The tail of our pipe crawler hangs on a wheel's stub axle by this plate. The plate also takes half of a 200 N pull from the tow bar.

Datum: axle at x/y 0/0, z outward from the robot's middle; the housing side is at z 22. The wheel's 6×13×5 bearing occupies z 24.5–29.5 in a cap that seats at z 25.5. The cap has M2 screws at radius 12.3 (90°, 180°, 270°), and its skirt leaves radius 16.5 for you; from -72° to 95° it is cut away, so that the plate can pass. A 7.8 mm shaft passes through. The wheel, radius 22, turns beyond z 31.

Two M2 screws come from inside the housing at 53/25.5 and 53/5.5; one M2 thread faces out at 22.7/11.7. Pins, 2.5 mm, stand 3.2 mm proud at 42/15 and 67/15. The tow bar's M3 thread is at 114/0.5. The wheel brings at most 25 N. Wet service, 20 a year.

Two thicknesses follow from the neighbours. The cap's seat at z 25.5 makes the front end 3.5 mm thick. The screws from inside need blind threads: 4.1 mm of thread and 0.7 mm of drill point, so the rest is 5.5 mm. A sloping facet from x 18.5 to 40 joins the two levels.

I mill it from 6061. The bearing stands 1 mm out of its cap into a 13.02 mm recess, which centres the cap on the plate; an 11 mm hole lets the shaft through. The round end has a radius of 16.4 mm, just inside the skirt.

Solid 5.5 mm plate would be needless weight, so four pockets, 3 mm deep, leave a cross of 6 mm ribs. The inner screws and both pins sit in these ribs. The thinnest skin over the pockets, at their front end at x 31, is about 1.7 mm.

The rear end runs on to an ear at x 119, with a countersunk hole for the tow bar's M3 screw.

The model, in CadQuery:

```python
"""Tail near plate."""

from math import acos, atan2, cos, degrees, hypot, radians, sin
import cadquery as cq

PITCH = 120
TOP, BOTTOM, HALF = 39, -4, 22
PROUD = 0.5  # the plates stand this far beyond the housing
PLATE, NEAR_PLATE = 3.5, 5.5
FRONT_CREASE = 33.5
FLARE = 42
BROW = (23, 23)
TAPER = (18.5, 40)  # the near plate thins toward its round end between these two places
NEAR_END_R = 16.4
TAIL_END = 100
TAIL_TIP = 119
TOW_BAR = (114, 0.5)
EDGE = 0.4
CORNER = 4.2
HOLLOW, RIB = 3, 6  # depth of the pockets behind the thick plates, and the ribs between them
TAIL_HOLLOW_END = TAIL_END - 4
M2, M2_CORE, M2_CLEAR, M2_SINK = 2, 1.6, 2.2, 4.6
PLATE_THREAD = 4.1
TAP_RUN = 0.35
M3_CLEAR = 3.2
M3_SINK = 6.9
DOWEL = 2.5
DOWEL_ROOM = 3.7
PIN_FIT, REAM_STOCK, REAM_RUN = 0.02, 0.2, 0.6  # a pin's holes are reamed so much under and over size
EASY_DOWEL = DOWEL + PIN_FIT
NEAR_SCREW = (22.7, 11.7)
INNER_SCREWS = [(53, 25.5), (53, 5.5)]
NEAR_DOWELS = [(42, 15), (67, 15)]
CAP_FACE = 30.5
CAP_LIP = 1
NEAR_SCREW_R = 12.3
NEAR_CAP_SCREWS = [90, 180, 270]
CAP_BEARING = (6, 13, 5)
SHOULDER = 2
BEARING_END = CAP_FACE - CAP_LIP
CAP_BEARING_Z = BEARING_END - CAP_BEARING[2]


def polar(r, angle, centre=(0, 0)):
    return (centre[0] + r * cos(radians(angle)), centre[1] + r * sin(radians(angle)))


NEAR_CAP_HOLES = [polar(NEAR_SCREW_R, a) for a in NEAR_CAP_SCREWS]


def level(z):
    return cq.Workplane("XY", origin=(0, 0, z))


def front_edge(proud=0):
    return [(FRONT_CREASE + 0.6 * proud, TOP + proud, 2.5), (*BROW, 2)]


def tail_edge():
    """The tail's plates run on past its housing, to ears for the tow bar."""
    return [(TAIL_TIP, BOTTOM - PROUD, 4.5), (TAIL_TIP, 4.5, 4), (TAIL_END + 7, 9, 6), (TAIL_END + 1, TOP + PROUD, 3)]


def near_plate_pockets(end):
    """Four bays between two ribs, which take the inner screws and the dowels."""
    (x, _), (_, y) = INNER_SCREWS[0], NEAR_DOWELS[0]
    return [
        (x0, x1, y0, y1)
        for x0, x1 in ((FRONT_CREASE - 2.5, x - RIB / 2), (x + RIB / 2, end))
        for y0, y1 in ((BOTTOM + 3, y - RIB / 2), (y + RIB / 2, TOP - (3 if x0 > x else 6)))
    ]


def taper_at(x):
    """The near plate's outer face at x."""
    return HALF + PLATE + (NEAR_PLATE - PLATE) * (x - TAPER[0]) / (TAPER[1] - TAPER[0])


NEAR_SCREW_Z = round(taper_at(NEAR_SCREW[0]) - 0.1, 1)

# The arm that reaches forward to the axle of the section in front.
flare = (FLARE, BOTTOM - PROUD)
touch = polar(NEAR_END_R, degrees(atan2(flare[1], flare[0]) - acos(NEAR_END_R / hypot(*flare))))
corners = [(*flare, 10), *tail_edge(), *front_edge(PROUD), (BROW[0], NEAR_END_R, 2.6)]  # x, y, corner radius

outline = level(HALF).moveTo(*touch)
for x, y, _ in corners:
    outline = outline.lineTo(x, y)
plate = (
    outline.lineTo(0, NEAR_END_R)
    .threePointArc((-NEAR_END_R, 0), touch)
    .close()
    .extrude(NEAR_PLATE)
)
for x, y, r in corners:
    plate = plate.edges(cq.selectors.NearestToPointSelector((x, y, HALF + NEAR_PLATE / 2))).fillet(r)

facet = (
    cq.Workplane("XZ")
    .moveTo(-2 * NEAR_END_R, HALF + PLATE)
    .lineTo(TAPER[0], HALF + PLATE)
    .lineTo(TAPER[1], HALF + NEAR_PLATE)
    .lineTo(-2 * NEAR_END_R, HALF + NEAR_PLATE)
    .close()
    .extrude(PITCH, both=True)
)
plate = plate.cut(facet)

for x0, x1, y0, y1 in near_plate_pockets(TAIL_HOLLOW_END):
    pocket = (
        cq.Workplane("XY", origin=(x0, y0, HALF))
        .box(x1 - x0, y1 - y0, HOLLOW, centered=False)
        .edges("|Z")
        .fillet(CORNER)
    )
    plate = plate.cut(pocket)

# the cap's bearing stands out of the cap and centres it in this recess
recess_r = (CAP_BEARING[1] + PIN_FIT) / 2
mouth_r = (CAP_BEARING[1] + EDGE) / 2
shoulder_r = (CAP_BEARING[1] - SHOULDER) / 2
recess = (
    cq.Workplane("XZ")
    .moveTo(0, HALF)
    .lineTo(shoulder_r, HALF)
    .lineTo(shoulder_r, CAP_BEARING_Z)
    .lineTo(recess_r, CAP_BEARING_Z)
    .lineTo(recess_r, HALF + PLATE - (mouth_r - recess_r))
    .lineTo(mouth_r, HALF + PLATE)
    .lineTo(0, HALF + PLATE)
    .close()
    .revolve(360, (0, 0, 0), (0, 1, 0))
)
plate = plate.cut(recess)

# holes from the inner face: cap screws, tapped holes and dowels, the drill going a little further
for points, d, depth in (
    (NEAR_CAP_HOLES, M2, NEAR_PLATE),
    (INNER_SCREWS, M2, PLATE_THREAD),
    (INNER_SCREWS, M2_CORE, PLATE_THREAD + TAP_RUN * M2),
    (NEAR_DOWELS, EASY_DOWEL, DOWEL_ROOM),
    (NEAR_DOWELS, round(EASY_DOWEL - REAM_STOCK, 1), DOWEL_ROOM + REAM_RUN),
):
    plate = plate.copyWorkplane(level(HALF)).pushPoints(points).circle(d / 2).cutBlind(depth)

# countersunk holes from the outer face
plate = (
    plate.copyWorkplane(level(NEAR_SCREW_Z + 0.5))
    .pushPoints([NEAR_SCREW])
    .cskHole(M2_CLEAR, M2_SINK + 1, 90)
    .copyWorkplane(level(HALF + NEAR_PLATE))
    .pushPoints([TOW_BAR])
    .cskHole(M3_CLEAR, M3_SINK, 90)
)

result = plate
```
